This wall closes the gear case of a site robot's driven wheel and holds three gear centres, measured up from the axle: a 72 mm bearing housing at 0 (six M6 on an 88 mm circle), a pressed 20 mm idler pin at 112.5 (its far end sits in the case), and a reducer at 180 (50 mm pilot, four M6 on a 54 mm square). The case's gear room has a 74.5 mm radius round the axle and is 95 mm wide above; its M6 screws stand 75 to each side at ±33 and centrally at -82, its 8 mm dowels 70 to each side at 168, M8 screws to two outside braces 75 to each side at 135 and 200, and a steering plate lies across at 241. The housing brings 20 kN and the idler pin 3.9 kN, the gears turn in grease 2 mm from the wall, and 160 are needed a year.

The gears mesh only as well as this plate places them. It is laser cut from 8 mm S355; the three gear centres and the dowel holes are then finished in one set-up, with idler pin and dowels held to a position of 0.025 mm.

Eight millimetres is enough for the pressed pin: 3.9 kN/(20 × 8) = 24 MPa. The pin's hole is 19.96 mm and the dowels' are 7.97 mm, for a press fit. The case and housing screws thread straight into the plate, so no nuts are needed.

The reducer's four screws go in from the gear side. With gears 2 mm away their heads must be flush, so the 6.6 mm holes are countersunk to 13.4 mm across, 3.4 mm deep.

The outline is 184 mm wide, with a half-round foot of 92 mm radius. That leaves a sealing land of at least 17.5 mm round the gear room. The top edge ends at 241 mm, under the steering plate.

The model, in OpenSCAD:

```openscad
// Leg cover.

$fn = 96;
eps = 0.01;

SIDES = [-1, 1];
CLEAR = [[3, 3.4], [4, 4.5], [5, 5.5], [6, 6.6], [8, 9], [10, 11], [12, 13.5], [14, 15.5], [16, 17.5]];
SINK = 2.24;
PRESS = 0.03;
PIN_PRESS = 0.04;
SKIRT_T = 2;
BELT_Z = 440;
PAD_T = 15;
PAD_TOP = BELT_Z - SKIRT_T;
PAD_Z = PAD_TOP - PAD_T;
TYRE_D = 250;
AXLE_Z = TYRE_D / 2;
LEG_R = 92;
LEG_COVER_T = 8;
LEG_SCREWS = concat([for (s = SIDES, y = [-33, 33]) [s * 75, y]], [[0, -82]]);
BRACE_X = 75;
BRACE_SCREWS_Y = [135, 200];
BRACE_SCREWS = [for (s = SIDES, y = BRACE_SCREWS_Y) [s * BRACE_X, y]];
LEG_DOWEL_D = 8;
LEG_DOWELS = [for (s = SIDES) [s * 70, 168]];
MODULE = 2.5;
WHEEL_TEETH = 56;
IDLER_TEETH = 34;
PINION_TEETH = 20;
IDLER_Y = MODULE * (WHEEL_TEETH + IDLER_TEETH) / 2;
PINION_Y = IDLER_Y + MODULE * (IDLER_TEETH + PINION_TEETH) / 2;
HOUSING_D = 72;
HOUSING_PCD = 88;
IDLER_PIN = [20, 40];
REDUCER_PILOT = 50;
REDUCER_SCREWS = 27;
RING_H = 35;
RING_STEP = 7;
PLATE_T = 15;
RING_Z = PAD_Z - RING_H - RING_STEP;
LEG_TOP = RING_Z - PLATE_T - AXLE_Z;

function polar(r, angle) = [r * cos(angle), r * sin(angle)];

function circle_of(pcd, count, first = 0) =
    [for (k = [0 : count - 1]) polar(pcd / 2, first + 360 * k / count)];

function square_of(a) = [for (s = SIDES, t = SIDES) [s * a, t * a]];

module through(d, spots, t) {
    for (spot = spots)
        translate([spot[0], spot[1], -eps])
            cylinder(d = d, h = t + 2 * eps);
}

// Screw holes through a plate of thickness t, sunk from its top.
module countersunk(size, spots, t) {
    sink_r = SINK * size / 2;
    through(lookup(size, CLEAR), spots, t);
    for (spot = spots)
        translate([spot[0], spot[1], t - sink_r])
            cylinder(r1 = 0, r2 = sink_r + eps, h = sink_r + eps);
}

module leg_outline() {
    circle(r = LEG_R, $fn = 288);
    translate([-LEG_R, 0])
        square([2 * LEG_R, LEG_TOP]);
}

difference() {
    linear_extrude(LEG_COVER_T)
        leg_outline();
    through(HOUSING_D, [[0, 0]], LEG_COVER_T);
    through(IDLER_PIN[0] - PIN_PRESS, [[0, IDLER_Y]], LEG_COVER_T);
    through(REDUCER_PILOT, [[0, PINION_Y]], LEG_COVER_T);
    through(LEG_DOWEL_D - PRESS, LEG_DOWELS, LEG_COVER_T);
    through(6, concat(LEG_SCREWS, circle_of(HOUSING_PCD, 6)), LEG_COVER_T);
    through(lookup(8, CLEAR), BRACE_SCREWS, LEG_COVER_T);
    translate([0, PINION_Y, 0])
        countersunk(6, square_of(REDUCER_SCREWS), LEG_COVER_T);
}
```
